In a wire stripper, a trim blade and a strip blade, each 1.5 mm thick, 24 mm wide and 20 mm high, are stacked on two M3 screws, and this part sits on each screw between them, so that the two cutting faces lie 4.5 mm apart with one blade's thickness included. The stripper has two such stacks, the lower one upside down, and as they close their blades pass each other with a gap of 0.05 mm. From the middle of the blades' cutting edge, the screws stand 7 mm to each side and 14 mm up; insulation slugs must fall away freely near the edge. Each screw clamps with about 1,500 N, the stripping pull of at most 132 N acts at the edge of one blade, other stripped lengths from 2 to 10 mm are set by exchanging these parts, and 480 of this size are needed a year.

The cutting faces lie 4.5 mm apart and one blade takes 1.5 mm of that, so the spacer is 3 mm thick. It is a flat ring, laser cut from 3 mm stainless sheet and tumbled. The sheet sets the thickness, but it may be some 0.1 mm over or under, so rings from two sheets can differ by 0.2 mm. If the upper stack's rings are thicker than the lower's by more than the gap of 0.05 mm, the strip blades strike each other. So the four rings of a stripper are measured with a micrometer after tumbling, matched to within 0.02 mm and kept together as a set. Other stripped lengths take 0.5 to 8.5 mm, stacked where no single sheet has that thickness, and the four spacers are matched in the same way, each measured over its full thickness.

The 3.4 mm bore clears the M3 screw. At 8 mm outside, the ring ends 10 mm above the cutting edge, which leaves the slugs' way open, and stays 1 mm inside the blade's side.

The pull of 132 N at 14 mm tips the blade with 924 N mm at each screw. A ring of this size stays closed up to 1,500 N x (4² + 1.7²) / (4 x 4) = 1,770 N mm, so the blade doesn't lift off it. The clamping pressure is 1,500 / 41.2 = 36 MPa.

The model, in CadQuery:

```python
"""Blade spacer."""

import cadquery as cq

CLEARANCE = {3: 3.4, 4: 4.5, 5: 5.5, 6: 6.6, 8: 9, 10: 11, 12: 13.5}


def make_ring(bore, outside, width):
    """A washer, a bearing's ring, a stand-off or a coil spring."""
    return cq.Workplane("XY").circle(outside / 2).circle(bore / 2).extrude(width)


BLADE_T = 1.5
STRIP_LENGTH = 4.5


def make_blade_spacer():
    """0.5 to 8.5 thick, with screws to suit, for stripped lengths of 2 to 10.
    The origin is on the screw's axis, in the face that lies on one blade; z runs along the screw."""
    return make_ring(CLEARANCE[3], 8, STRIP_LENGTH - BLADE_T)


result = make_blade_spacer()
```
